This nut turns a winch crank's torque, 33 N m, into 4.6 kN on a brake stack. Datum is the face of the outer friction lining (50 mm outside, 16.3 mm inside), new and clamped; distances run outward.

The shaft is plain, 16 mm across, up to the datum, where a 13.2 mm neck begins with a 1 mm radius in its corner. Beyond the neck it has a greased right-hand Tr16 x 6 P2 thread, three starts, full from 6 to 24 mm. The linings may wear by 4 mm. A stop washer fixed to the shaft begins at 25.5 mm: half of it has radius 13, the rest 9.7. Unscrewed 45 degrees from clamped, the nut must meet that half's edge sideways, so that it can't jam against the washer. In line with that edge, a groove of the shaft's thread is centred at 23.5 mm.

The crank's socket has a 27.2 mm hexagon and seats at 4 mm. Two opposite M6 screws in it, at 17.5 mm, end 11 mm from the axis and must hold it on. Outdoors; 20,000 a year.

The nut is a 50 x 4 mm flange that covers the lining and seats the socket, with a 27 mm hexagon up to 24 mm. Two holes, 6.6 mm across and 2.6 mm deep, take the screws' tips.

At the friction face a counterbore, 17 mm wide and 5 mm deep, lets the nut pass over the plain shaft as the linings wear. A depth of 4 mm, the wear alone, is too shallow: after 3.8 mm of wear the nut's 14 mm bore meets the radius at the shaft's neck, the brake no longer clamps and the load can fall. With 5 mm the nut still has 0.8 mm to go at full wear. This costs no engaged thread, as the shaft's is full only from 6 mm.

On the outer end a dog 45 degrees wide stands 2.5 mm high, outside radius 10. It clears the washer's small half and overlaps the large half's edge by 1 mm when clamped. After 45 degrees it has risen 6 x 45 / 360 = 0.75 mm more. That contact, 1.75 x 3 mm, is ample for unwinding slack rope, but the full 33 N m would burr it.

The thread's pressure is 4,600 / (π x 15 x 1 x 9) = 11 MPa, so soft C10C serves and can be cold-formed with hexagon and dog. Friction face, bore and thread are cut in one holding, square to each other and timed to the dog. Zinc plating keeps off rust.

The part in CadQuery (millimetres):

```python
"""Brake nut."""

from math import cos, radians, sin, tan
import cadquery as cq

M6_HOLE = 6.6
DISC_D = 50
DISC_T = 4
WEAR = 4  # of both linings together; the socket leaves room for it, and the nut's counterbore is 1 mm deeper, to clear the radius at the shaft's neck
THREAD_D, THREAD_PITCH, THREAD_LEAD, THREAD_FLANK = 16, 2, 6, 15  # Tr16 x 6 P2 to ISO 2904: three starts, right-handed, greased
THREAD_DEPTH = 1.25
THREAD_TIP = 0.7
NUT_AF, NUT_L, NUT_BORE, NUT_RECESS = 27, 24, THREAD_D - THREAD_PITCH, 17
NUT_CORNERS = NUT_AF / cos(radians(30))
DOG_R, DOG_H, DOG_ANGLE = 10, 2.5, 45  # the nut's dog meets the stop washer's tab sideways, so it can't jam open; as the linings wear it passes under the tab
STOP_GAP = 1.5
RELEASE = 45  # degrees from clamped to the dog's stop, on new linings; the shaft's thread is timed to the stop washer's edge, and the nut's to the dog
SOCKET_SCREW, DIMPLE_DEPTH = 13.5, 2.6  # the heads of two screws seat on the socket, and their tips stand in holes in the nut

NUT_GROOVE = NUT_L + STOP_GAP + THREAD_PITCH / 2 - THREAD_LEAD * RELEASE / 360  # where it passes +x, over a ridge of the shaft's thread

# The dog: a sector of the hexagon, outside DOG_R
sector = (
    cq.Workplane("XY", origin=(0, 0, NUT_L))
    .polyline([
        (0, 0),
        (NUT_AF * cos(radians(DOG_ANGLE)), -NUT_AF * sin(radians(DOG_ANGLE))),
        (NUT_AF, 0),
    ])
    .close()
    .extrude(DOG_H)
)
dog = (
    cq.Workplane("XY", origin=(0, 0, NUT_L))
    .polygon(6, NUT_CORNERS)
    .circle(DOG_R)
    .extrude(DOG_H)
    .intersect(sector)
)

# Drilled dimples for the screws' tips, in two opposite flats
bore, point = M6_HOLE / 2, M6_HOLE / 2 / tan(radians(59))
dimple = (
    cq.Workplane("XY", origin=(0, 0, DISC_T + SOCKET_SCREW))
    .polyline([
        (0, NUT_AF / 2),
        (bore, NUT_AF / 2),
        (bore, NUT_AF / 2 - DIMPLE_DEPTH),
        (0, NUT_AF / 2 - DIMPLE_DEPTH - point),
    ])
    .close()
    .revolve(360, (0, 0), (0, 1))
)

nut = (
    cq.Workplane("XY")
    .circle(DISC_D / 2)
    .extrude(DISC_T)
    .union(cq.Workplane("XY").polygon(6, NUT_CORNERS).extrude(NUT_L))
    .union(dog)
    .cut(cq.Workplane("XY").circle(NUT_BORE / 2).extrude(NUT_L))
    .cut(cq.Workplane("XY").circle(NUT_RECESS / 2).extrude(WEAR + 1))
    .cut(dimple)
    .cut(dimple.mirror("XZ"))
)

# One turn of the brake thread's groove, repeated at each pitch
crest, root = NUT_BORE / 2, NUT_BORE / 2 + THREAD_DEPTH
mouth = crest + (crest - root) / 10
floor, top = THREAD_TIP / 2, THREAD_TIP / 2 + abs(mouth - root) * tan(radians(THREAD_FLANK))
groove = (
    cq.Workplane("XZ")
    .polyline([(root, -floor), (mouth, -top), (mouth, top), (root, floor)])
    .close()
    .sweep(cq.Wire.makeHelix(THREAD_LEAD, THREAD_LEAD, root), isFrenet=True)
)
for k in range(round((-THREAD_LEAD - NUT_GROOVE) / THREAD_PITCH), 0):
    nut = nut.cut(groove.translate((0, 0, NUT_GROOVE + k * THREAD_PITCH)))

result = nut
```
